- Carries 630 A from a breaker pole's flexible link, out through the pole's resin and a ring current transformer, to the disconnector's hinge.
- Distances run forward from the pole's axis.
- Link: 8 mm thick, pressed up from below by an M8 x 25 screw at 33 mm with a 2 mm washer. Its upper face is 8 mm under the conductor's axis, and it ends at 44 mm.
- A Ø30 spanner must pass along the pole's axis.
- Resin surrounds the conductor from 48 to 112 mm, also lies over its upper side from 24 mm, and must hold it lengthwise.
- A rubber gasket, bore 30.5 mm and pressed to 2 mm, lies between the resin's face and the transformer.
- Transformer: brass screen, bore 25 and outside 28 mm, from 114 to 266 mm; clamped by an M24 x 1.5 nut 14 mm long. Mass about 10 kg, estimated.
- Hinge clamp: M24 x 1.5, from 281 to 303 mm.
- Outdoors at the hinge end. 1,800 a year.

Current and the transformer's bore set the diameter. Ø24 passes the 25 mm screen, and even in the thread's core, about 386 mm², 630 A makes only 1.6 A/mm². The bar is ETP copper, turned and then silvered for its joints.

The inner part is Ø30. Its shoulder at 114 mm gives the nut something to clamp the screen against. One M24 x 1.5 thread, from 260 to 305 mm, serves both nut and hinge clamp. The transformer's weight alone bends the shank at the shoulder by 98 N × 76 mm / 1,357 mm³ = 5.5 MPa.

A waist of Ø24 inside the resin keeps the conductor from being pulled out. The flat for the link is milled 8 mm below the axis and tapped M8. It touches the link on about 440 mm², or 1.4 A/mm². It stops at 45 mm, so the resin closes round a full circle. The inner end at 24 mm leaves 9 mm beside the spanner.

The M8 hole is blind. Right through the 23 mm of copper, it would open to the resin above, which would fill its thread in casting. It is drilled 19 mm deep from the flat, which leaves 2 mm of copper over the drill's tip, and tapped 16 mm; the screw reaches in 25 − 8 − 2 = 15 mm.

The part in CadQuery (millimetres):

```python
"""Lower conductor. Along z, forward from the pole's axis, with y up: a flat for the flexible link, a waist that keys it in the resin, and M24 x 1.5 at the end."""

import cadquery as cq

FINE = 1.5  # pitches
GASKET_T = 2
CAVITY_D = 96
OUTLET_Z = 534
OUTLET_FACE = 112
LINK_T = 8
LINK_BOTTOM = 518
LINK_SCREW_Y = -33
LINK_THREAD = 16  # deep from the flat; the screw reaches in 15
LINK_DRILLED = 19  # from the flat to the drill's shoulder
CONDUCTOR_D = 24
CONDUCTOR_HEAD_D = 30
CONDUCTOR_START = 24
CONDUCTOR_END = 305
CT_SEAT = OUTLET_FACE + GASKET_T  # the conductor's shoulder


def thread_end(size, tip):
    """Profile points of a stud's chamfered tip."""
    return [(size / 2, tip - FINE), (size / 2 - FINE, tip), (0, tip)]


def conductor_profile():
    head, shank = CONDUCTOR_HEAD_D / 2, CONDUCTOR_D / 2
    key = [(head, 74), (shank, 77), (shank, 87), (head, 90)]
    return [(0, CONDUCTOR_START), (head, CONDUCTOR_START), *key, (head, CT_SEAT), (shank, CT_SEAT), *thread_end(CONDUCTOR_D, CONDUCTOR_END)]


seat = OUTLET_Z - LINK_BOTTOM - LINK_T
flat = (
    cq.Workplane("XY")
    .center(0, -seat - 5)
    .rect(CONDUCTOR_HEAD_D, 10)
    .extrude(CAVITY_D / 2 - 3)
)
# M8, blind, for resin lies over the conductor here; the drill is 6.8, with a tip of 118 degrees
screw_hole = (
    cq.Workplane("XY", origin=(0, -seat, -LINK_SCREW_Y))
    .polyline([(0, 0), (4, 0), (4, LINK_THREAD), (3.4, LINK_THREAD), (3.4, LINK_DRILLED), (0, LINK_DRILLED + 0.6 * 3.4)])
    .close()
    .revolve(360, (0, 0, 0), (0, 1, 0))
)

result = (
    cq.Workplane("XZ")
    .polyline(conductor_profile())
    .close()
    .revolve(360, (0, 0, 0), (0, 1, 0))
    .cut(flat)
    .cut(screw_hole)
)
```
